Oily punches and guides stand in a steel tray, and their drips should be caught before they run about. Design the layer that does this.

- It lies loose on the tray's flat floor, 122 mm wide between upright walls and 540.3 mm long between end lips that lean slightly outward. The bends around the floor have an inside radius of 1 mm.
- It soaks up at least 0.1 litre of machine oil.
- Steel punches 16 mm across stand on it, so it must lie flat and not tip them.
- The user lifts it out, wrings it and puts it back, or replaces it.
- 2,000 a year are needed, plus spares.

Oil-absorbing felt takes about 2 litres a square metre. A sheet of 540 x 120 is 0.065 square metres, so it holds 0.13 litre against the 0.1 asked. Foam would also soak up oil, but it gives more under a standing punch; felt only 3 thick stays firm.

The width of 120 is the flat between the two bend radii and leaves 1 to each wall. Lengthwise the pad nearly fills the floor, so it cannot wander; its soft end edges give where they meet the bends. Corners are rounded to 3, so they do not catch in the tray's corners when the pad goes back in.

A steel-rule die cuts this plain outline in one stroke and costs little.

The part in OpenSCAD (millimetres):

```openscad
// Pad.

$fn = 96;

pad_l = 540;
pad_w = 120;
pad_t = 3;
pad_r = 3;

module rounded_rectangle(l, w, r) {
    offset(r = r)
        square([l - 2 * r, w - 2 * r], center = true);
}

module pad() {
    linear_extrude(height = pad_t)
        rounded_rectangle(pad_l, pad_w, pad_r);
}

pad();
```
